- Holds a steering coil still and centred round a drone's spinning rotor hub.
- Datum: the upper face of a small sensor board, on the spin axis.
- Coil: 23 outside, 17 inside, 6 high, 6.4 g, its underside 1.5 above the board. It reacts 7.8 mN m at most and gives off about 3 W at its rated current.
- Board: two 2.2 mm holes at x = ±14.5, y = 0, above M2 threads.
- Two magnetic sensors stand on the board at 6.4 mm radius and must stay uncovered.
- A socket 8 wide and 2.9 high stands on the board from y = 12 outward.
- A strong magnet spins inside the coil at up to 7,000 rpm, so nothing here may drag on it or bend its field.
- 400 a year, in dry dust.

The spinning magnet would drive eddy currents in a metal support, so this is nylon. The forces are tiny, and sintered PA12 gives the thin stepped shape without a tool.

The coil rests on a flat ring 0.9 mm thick, 23 mm outside and 17.6 mm inside. The opening leaves the sensors free. The ring stands 0.6 mm clear of the board, so it does not press on solder or tracks. Only two lugs, 1.5 mm high, touch the board, and each has a 2.2 mm screw hole.

Four tabs rise 0.9 mm round the coil and centre it with 0.1 mm on the diameter for adhesive. They stand 25° either side of the lugs' line, away from the socket, which begins only half a millimetre outside the coil. Sintering holds their 23.1 mm seat only to about ±0.2 mm, so some come out too tight: the tabs' inner faces are then scraped until the coil drops in without force, which could hurt its enamel.

How warm the coil gets in the rotor's wash has to be measured.

CAD program (build123d, mm):

```python
"""Coil support. A ring that stands clear of the sensor board on two lugs."""

from build123d import *

GLUE_GAP = 0.1  # on the diameter of bonded seats
M2_CLEAR = 2.2
COIL_D, COIL_BORE, COIL_H, COIL_SEAT = 23, 17, 6, 1.5
LUG_X, LUG_D, SUPPORT_T = 14.5, 5, 0.9
ON_BASE = (Align.CENTER, Align.CENTER, Align.MIN)
SIDES = (1, -1)

with BuildPart() as support:
    with BuildSketch(Plane.XY.offset(COIL_SEAT)):
        Circle(COIL_D / 2)
        Circle(COIL_BORE / 2 + 0.3, mode=Mode.SUBTRACT)
    extrude(amount=-SUPPORT_T)
    with BuildSketch():
        SlotCenterToCenter(2 * LUG_X, LUG_D)
        Circle(COIL_D / 2 - 2, mode=Mode.SUBTRACT)
    extrude(amount=COIL_SEAT)
    with BuildSketch(Plane.XY.offset(COIL_SEAT)):  # four tabs centre the coil
        Circle(COIL_D / 2 + 0.9)
        add(Sketch() + [Rot(0, 0, a) * Face.make_rect(2 * COIL_D, 2.5) for a in (25, -25)], mode=Mode.INTERSECT)
        Circle(COIL_D / 2 - 1, mode=Mode.SUBTRACT)
    extrude(amount=SUPPORT_T, both=True)
    with Locations((0, 0, COIL_SEAT)):
        Cylinder((COIL_D + GLUE_GAP) / 2, COIL_H, align=ON_BASE, mode=Mode.SUBTRACT)
    with Locations(*[(s * LUG_X, 0) for s in SIDES]):
        Hole(M2_CLEAR / 2)

result = support.part
```
